We need the piece that closes the back of a servo motor and carries its rear bearing. Measure from the motor's mounting face, z rearward, x and y from the shaft axis.

- Housing: ends at z 160, bore 98 mm, sealed by a 1.5 mm O-ring. Four M4 screws on a 56 mm radius, at 59° and every 90°.
- Bearing: 40 mm outside, z 146 to 158, free to slide. A wave washer, 2.5 mm high when fitted, pushes on it from behind with 60 N.
- Shaft: a 10 mm end passes through to the encoder.
- Encoder: two M3 screws at x ±30, on a face at z 170.
- Its cover: 78 mm bore to be centred, four M4 screws at (±38, ±30), gasket on the same face.

The bearing brings 200 N radially. The winding ends at z 135. M8 bolts at 45° on a 130 mm circle need 8 mm free round them. Expect water jets outside, and 20,000 pieces a year.

Hub, spigot, ribs and screw bosses in one piece suit die-cast A380. Only the seats and holes are machined.

The plate is 10 mm thick at its edge, but cored to a 4 mm web. A hub with a 3.5 mm wall reaches forward to z 144.5, clear of the winding, and eight ribs tie it to the spigot. Pockets 5 mm deep lighten the rim between the screws. Inside faces have 3 degrees of draft, the outside 1.5.

Spigot and bearing seat are turned in one chucking, so they run true to each other. The spigot has 0.06 mm of play in the housing and a groove for the O-ring. The bearing bore ends at z 160.5, which leaves the washer its 2.5 mm.

A 12 mm hole passes the shaft. Behind it, a ring 77.6 mm across and 3 mm high centres the cover. The M4 heads are sunk 4.5 mm, and the corners are notched for the mounting bolts.

CAD program (CadQuery, mm):

```python
"""Rear shield."""

import math
import cadquery as cq

FRAME = 110
TIE_R = 56
TIE_ANGLE = 59
TIE_SEAT = 4.5
TIE_BORES = (10, 8)
M4_CLEAR = 4.5
HOUSING_END = 160
SHIELD_END, SHIELD_LOBE, SHIELD_NOTCH = 170, 37, 42.5
CAN_D = 84
CAN_WALL = 3
CORNERS = ((1, 1), (-1, 1), (-1, -1), (1, -1))
CAN_EARS = [(sx * 38, sy * 30) for sx, sy in CORNERS]
DRAFT_OUT, DRAFT_IN = 1.5, 3  # die castings
SPIGOT_H, SPIGOT_ID, SPIGOT_PLAY = 5.5, 88, 0.06
CORD_GROOVE_W = 2.1
CORD_GROOVE_DEPTH = 1.15
CORD_AT = 2.6
REAR_BEARING, REAR_Z, REAR_HUB_END = (17, 24.4, 40, 12), 146, 144.5  # 6203
WAVE_H = 2.5  # fitted height of the wave washer
STATOR_D = 98
ENCODER_SCREWS = 30


def polar(r, angle):
    return r * math.cos(math.radians(angle)), r * math.sin(math.radians(angle))


def lean(depth, angle):
    return depth * math.tan(math.radians(angle))


def turned(point, angle):
    x, y = point
    c, s = math.cos(math.radians(angle)), math.sin(math.radians(angle))
    return x * c - y * s, x * s + y * c


def outline(points):
    """A closed polygon."""
    return cq.Sketch().polygon([*points, points[0]])


def revolved(points):
    """A round piece from half its section, as (radius, z)."""
    return cq.Workplane("XZ").polyline(points).close().revolve(360, (0, 0, 0), (0, 1, 0))


def drills(places, z, d, depth, tap, tap_depth):
    """Drilled and tapped blind holes along -Z of each place; a thread stands at its major diameter."""
    hole = revolved([(0, 0), (tap / 2, 0), (tap / 2, -tap_depth), (d / 2, -tap_depth), (d / 2, -depth), (0, -depth - lean(d / 2, 20))]).val()
    return cq.Workplane(origin=(0, 0, z)).pushPoints(places).eachpoint(lambda loc: hole.moved(loc), True)


TIES = [polar(TIE_R, TIE_ANGLE + 90 * k) for k in range(4)]


def spigot(d, z, way):
    """Outline of a spigot with its O-ring groove and lead-in, from the shoulder at z."""
    r, floor = (d - SPIGOT_PLAY) / 2, d / 2 - CORD_GROOVE_DEPTH
    a, b = CORD_AT - CORD_GROOVE_W / 2, CORD_AT + CORD_GROOVE_W / 2
    return [(x, z + way * h) for x, h in ((r, 0), (r, a), (floor, a), (floor, b), (r, b), (r, SPIGOT_H - 0.5), (r - 0.5, SPIGOT_H))]


SHIELD_WEB = SHIELD_END - 4
REAR_HUB_R = 23.5
REAR_FLOOR = REAR_Z + REAR_BEARING[3] + WAVE_H
SHIELD_BORE = [(REAR_BEARING[2] / 2 + 0.5, REAR_HUB_END), (REAR_BEARING[2] / 2, REAR_HUB_END + 0.5), (REAR_BEARING[2] / 2, REAR_FLOOR), (16.5, REAR_FLOOR)]
REGISTER_D, REGISTER_H = CAN_D - 2 * CAN_WALL - 0.4, 3
EAR_HOLE, ENCODER_HOLE = (3.3, 7.8, 4, 6.5), (2.5, 7.3, 3, 6)  # drill, its depth, tap, its depth
TETHER_SCREWS = [(s * ENCODER_SCREWS, 0) for s in (1, -1)]


def channel(points, z, depth, inside, ribs):
    """Cores of the pockets between a die casting's rim and its spigot; ribs are (angle, width). Slivers stay solid."""
    pockets = outline(points).circle(inside, mode="s")
    r0, r1 = inside - 5, FRAME
    for angle, width in ribs:
        place = cq.Location((0, 0, 0), (0, 0, 1), angle) * cq.Location(((r0 + r1) / 2, 0, 0))
        pockets = pockets.push([place]).rect(r1 - r0, width, mode="s").reset()
    cores = []
    for pocket in pockets.clean().faces().vals():
        if pocket.Area() > 40:
            rounded = pocket.fillet2D(0.9, pocket.Vertices())
            core = cq.Solid.extrudeLinear(rounded, cq.Vector(0, 0, depth), taper=DRAFT_IN)
            cores.append(core.moved(cq.Location((0, 0, z))))
    return cq.Workplane().newObject(cores)


RIM, CHANNEL_PLAY = 2.4, 0.8


def shield_outline(inset=0):
    side, lobe, notch = FRAME / 2 - inset, SHIELD_LOBE - inset, SHIELD_NOTCH - inset / 2
    quarter = [(side, lobe), (notch, lobe), (lobe, notch), (lobe, side)]
    return [turned(p, 90 * k) for k in range(4) for p in quarter]


nose = HOUSING_END - SPIGOT_H
part = (
    cq.Workplane(origin=(0, 0, HOUSING_END))
    .placeSketch(outline(shield_outline()).vertices().fillet(2).reset())
    .extrude(SHIELD_END - HOUSING_END, taper=DRAFT_OUT)
)

# Spigot, cored front, bearing hub and ribs
rim, hub = SPIGOT_ID / 2 - lean(SHIELD_WEB - nose, DRAFT_IN), REAR_HUB_R + lean(SHIELD_WEB - REAR_HUB_END, DRAFT_IN)
part = part.union(revolved([(0, HOUSING_END), *spigot(STATOR_D, HOUSING_END, -1), (hub, nose), (hub, REAR_HUB_END), (0, REAR_HUB_END)]))
part = part.cut(revolved([(REAR_HUB_R, REAR_HUB_END), (hub, SHIELD_WEB - 1), (hub + 1, SHIELD_WEB), (rim - 1, SHIELD_WEB), (rim, SHIELD_WEB - 1),
                          (SPIGOT_ID / 2, nose), (SPIGOT_ID / 2, REAR_HUB_END)]))
r0, r1 = REAR_HUB_R - 1, SPIGOT_ID / 2 + 1
part = part.union(
    cq.Workplane(origin=(0, 0, SHIELD_WEB + 0.5))
    .polarArray((r0 + r1) / 2, 22.5, 360, 8)
    .rect(r1 - r0, 3.2)
    .extrude(-6, taper=DRAFT_IN)
)
ears = [(math.degrees(math.atan2(y, x)), 5) for x, y in CAN_EARS]
part = part.cut(channel(shield_outline(RIM), HOUSING_END, 5, STATOR_D / 2 + CHANNEL_PLAY, [(TIE_ANGLE + 90 * k, 7.5) for k in range(4)] + ears))

# Bosses for the encoder's screws, and the register for its cover
part = part.union(
    cq.Workplane(origin=(0, 0, SHIELD_WEB + 0.5))
    .pushPoints(TETHER_SCREWS)
    .circle(7.4 / 2)
    .extrude(-6, taper=DRAFT_IN)
)
r, top = REGISTER_D / 2, SHIELD_END + REGISTER_H
part = part.union(revolved([(r - 3, SHIELD_END), (r, SHIELD_END), (r, top - 0.5), (r - 0.5, top), (r - 3, top)]))
part = part.cut(revolved([(0, REAR_HUB_END), *SHIELD_BORE, (16, SHIELD_WEB), (6, SHIELD_WEB), (6.3, SHIELD_END), (0, SHIELD_END)]))
part = (
    part.copyWorkplane(cq.Workplane(origin=(0, 0, SHIELD_END)))
    .pushPoints(TIES)
    .cboreHole(M4_CLEAR, TIE_BORES[1], TIE_SEAT)
)
part = part.cut(drills(CAN_EARS, SHIELD_END, *EAR_HOLE))
part = part.cut(drills(TETHER_SCREWS, SHIELD_END, *ENCODER_HOLE))

result = part
```
